Between a crawler's central gearbox and each sprocket runs a 50 mm half shaft. Its housing also carries the gearbox in the frame.

Distances are from the machine's centre along the shaft. The gearbox face is at 122 mm, with an 80 mm bore and six M10 threads on a 102 mm circle. A neighbouring flange limits the radius there to 63 mm. In that bore a 6208 bearing ends at 119 mm and must be kept from moving outward. A second 6208 (40 x 80 x 18 mm) sits from 440 to 458 mm and must be free to shift a little. A 50 x 80 x 8 mm lip seal follows, up to 469.5 mm.

The frame has two 10 mm saddles of 35 mm radius, centred at 290 and 350 mm. Clamps of 12 mm rod grip at 271 and 325 mm. The outer bearing pushes forward with up to 15 kN. Outdoors; 400 yearly.

This is a beam as much as a cover. From the outer bearing to the outer saddle's face is 94 mm, so 15 kN gives 1.41 kN m. The saddles fix a 70 mm outside; with a 54 mm bore the wall is 8 mm and the stress about 65 MPa. I choose ductile iron, which stands shocks that grey iron might not, and sand-cast it on its side round a core.

The bore clears the shaft by 2 mm. The outside stays cylindrical from about 179 to 400 mm, so saddles and clamps all sit on one diameter.

At the gearbox a 12 mm flange of 61 mm radius takes six screws. A short spigot enters the bore as far as 119 mm, centres the housing and holds the inner bearing. The outer end swells to 92 mm round one 80 mm seat for bearing and seal. Its shoulder lies 1 mm behind the bearing, which leaves the outer ring free to shift. Both ends are turned.

CAD program (CadQuery, mm):

```python
"""Axle housing."""

import cadquery as cq

GAUGE = 1000
TRACK_X = GAUGE / 2
SADDLE_R = 35
M10_CLEAR = 11
B6208 = (40, 80, 18)
SPROCKET_HUB = (-42, -28, 24)
INNER_BEARING_AT = 101
OUTER_BEARING_END = TRACK_X + SPROCKET_HUB[0]
OUTER_BEARING_AT = OUTER_BEARING_END - B6208[2]
HOUSING_FLANGE_R, HOUSING_BOLT_R, HOUSING_BOLTS, FLANGE_T, HOUSING_BORE_R, NECK_R, BELL_R, BELL_END = 61, 51, 6, 12, 27, 42, 46, 470
CASE_FACE = 122

INNER_BEARING_END = INNER_BEARING_AT + B6208[2]
SEAT_R = B6208[1] / 2
SPIGOT_R = SEAT_R - 0.03
CHAMFER = 0.5
NECK_END = CASE_FACE + FLANGE_T + 7

AXLE_HOUSING = [
    (36, INNER_BEARING_END + CHAMFER),
    (36 + CHAMFER, INNER_BEARING_END),
    (SPIGOT_R - CHAMFER, INNER_BEARING_END),
    (SPIGOT_R, INNER_BEARING_END + CHAMFER),
    (SPIGOT_R, CASE_FACE),
    (HOUSING_FLANGE_R, CASE_FACE),
    (HOUSING_FLANGE_R, CASE_FACE + FLANGE_T),
    (NECK_R, CASE_FACE + FLANGE_T),
    (NECK_R, NECK_END),
    (SADDLE_R, 175),
    (SADDLE_R, 405),
    (BELL_R, 428),
    (BELL_R, BELL_END),
    (SEAT_R + CHAMFER, BELL_END),
    (SEAT_R, BELL_END - CHAMFER),
    (SEAT_R, OUTER_BEARING_AT - 1),
    (36, OUTER_BEARING_AT - 1),
    (36, 430),
    (HOUSING_BORE_R, 410),
    (HOUSING_BORE_R, 165),
    (32, CASE_FACE + 4),
    (36, CASE_FACE),
]

housing = cq.Workplane("XZ").polyline(AXLE_HOUSING).close().revolve(360, (0, 0, 0), (0, 1, 0))

# height and radius of each blend along the outside
for z, r in [(NECK_END, 10), (175, 40), (405, 20), (428, 10)]:
    housing = housing.edges("%CIRCLE").filter(lambda e: abs(e.Center().z - z) < 0.01).fillet(r)

bolt_holes = (
    cq.Workplane("XY", origin=(0, 0, CASE_FACE))
    .polarArray(HOUSING_BOLT_R, 0, 360, HOUSING_BOLTS)
    .circle(M10_CLEAR / 2)
    .extrude(FLANGE_T + 1)
)

result = housing.cut(bolt_holes)
```
